Fourteen places on our toy need a stop that a child can push on by thumb, so one design has to do for all: 280,000 a year.

In twelve places it closes a steel pin. A wooden link with a 3.15 mm eye turns on the 3 mm part of the pin. The pin then steps down to 2 mm, and your piece seats on that step, 0.2 mm from the link. The shortest 2 mm end is 4.4 mm long. In the other two places it sits on a plain 2 mm axle and locates it sideways, with no step to stop it.

It should need about 35 N to fit and never more than 52 N. The links push it endwise only lightly. It must not matter which way round it goes on.

It has to stretch over a 2 mm pin and keep its hold, so I mould it in HDPE, which gives without cracking. The bore is 1.9 mm, or 0.1 mm tight, but only over a land 1.6 mm long in the middle. A full-length grip would need a harder push.

From each end the bore tapers in from 2.15 mm over 1.1 mm. The pin finds its way in, and either end can lead. The length of 3.8 mm stays inside the shortest pin end. The outside is 5.6 mm, which overlaps the link's eye by about 1.2 mm all round, or 0.7 mm with the rounded rim inward. It has one degree of draft, and a 0.5 mm radius on one rim.

CAD program (CadQuery, mm):

```python
"""Collar."""

import cadquery as cq

PIN_D = 2
GRIP = 0.1
TIGHT_HOLE = PIN_D - GRIP
DRAFT = 1
EDGE_R = 0.5
COLLAR_D, COLLAR_H = 5.6, 3.8
MOUTH_D, MOUTH_L = 2.15, 1.1  # a collar grips on a short land between two lead-ins, and goes on by thumb

collar = (
    cq.Workplane("XY")
    .circle(COLLAR_D / 2)
    .extrude(COLLAR_H, taper=DRAFT)
    .faces(">Z")
    .edges()
    .fillet(EDGE_R)
)

bore, mouth = TIGHT_HOLE / 2, MOUTH_D / 2
hole = (
    cq.Workplane("XZ")
    .polyline([(0, 0), (mouth, 0), (bore, MOUTH_L), (bore, COLLAR_H - MOUTH_L), (mouth, COLLAR_H), (0, COLLAR_H)])
    .close()
    .revolve(360, (0, 0, 0), (0, 1, 0))
)

result = collar.cut(hole)
```
